At the top of each of the two flat 304 straps that hold a coolant pump's chambers together, a threaded end is needed to pass the strap's pull, up to 1,300 N, to an M6 nut. With heights taken from the nut's seat and radii from the pump's axis, the nut and a 1.6 mm washer sit on a fork 7.3 mm thick, whose 6.6 mm slot the part enters sideways, with its axis at 40.5 mm radius; the strap is 19 mm wide, has its inner face at 43.5 mm and ends 10.5 mm below the seat. Behind the strap is a pocket 14 mm wide, reaching in to 36.5 mm radius and down to 28 mm below the seat, where 4.5 mm must stay free for tightening travel; the place is splashed with coolant at 5 to 60 °C, and 16,000 are needed a year.

The nut needs a round thread and the strap a flat face to weld to. Both come from one piece of 6 mm 304 wire, 31 mm long: one end is hammered flat, the other gets an M6 thread.

The flat is 11.8 x 2.4 mm and 8 mm long, and keeps the wire's 28 mm² section. It is flush with one side of the rod, so welded behind the strap it puts the axis 3 mm further in, at the fork's 40.5 mm.

The flat is wider than the slot, so its 7.2 mm blend into the rod ends 0.5 mm below the fork. Above the seat stand 8 mm, for 6.8 mm of washer and nut. Below it, 23 mm leaves 5 mm of pocket for the travel.

The pull runs 1.8 mm off the flat's middle. Without the strap's help that gives 1,300 × 1.8 / 11.3 + 1,300 / 28 ≈ 250 MPa, so work hardening counts.

The part in build123d (millimetres):

```python
"""Strap stud. M6 rod with one end hammered flat to lie on the strap.

Z runs up from the flat's lower end, 23 mm below the nut's seat, along the rod's axis; +Y points away from the pump's axis.
"""

from build123d import *

STUD_D = 6
STUD_L = 31
STUD_FLAT = 8
HANG = (Align.CENTER, Align.CENTER, Align.MAX)

thick, wide = 0.4 * STUD_D, 1.96 * STUD_D
with BuildPart() as stud:
    with BuildSketch(Plane.XY.offset(STUD_FLAT)):
        with Locations((0, (STUD_D - thick) / 2)):
            Rectangle(wide, thick)
    extrude(amount=-STUD_FLAT)
    with BuildSketch(Plane.XY.offset(STUD_FLAT)):
        with Locations((0, (STUD_D - thick) / 2)):
            Rectangle(wide, thick)
    with BuildSketch(Plane.XY.offset(STUD_FLAT + 1.2 * STUD_D)):
        Circle(STUD_D / 2)
    loft()
    with Locations((0, 0, STUD_L)):
        Cylinder(STUD_D / 2, STUD_L - STUD_FLAT - 1.2 * STUD_D, align=HANG)

result = stud.part
```
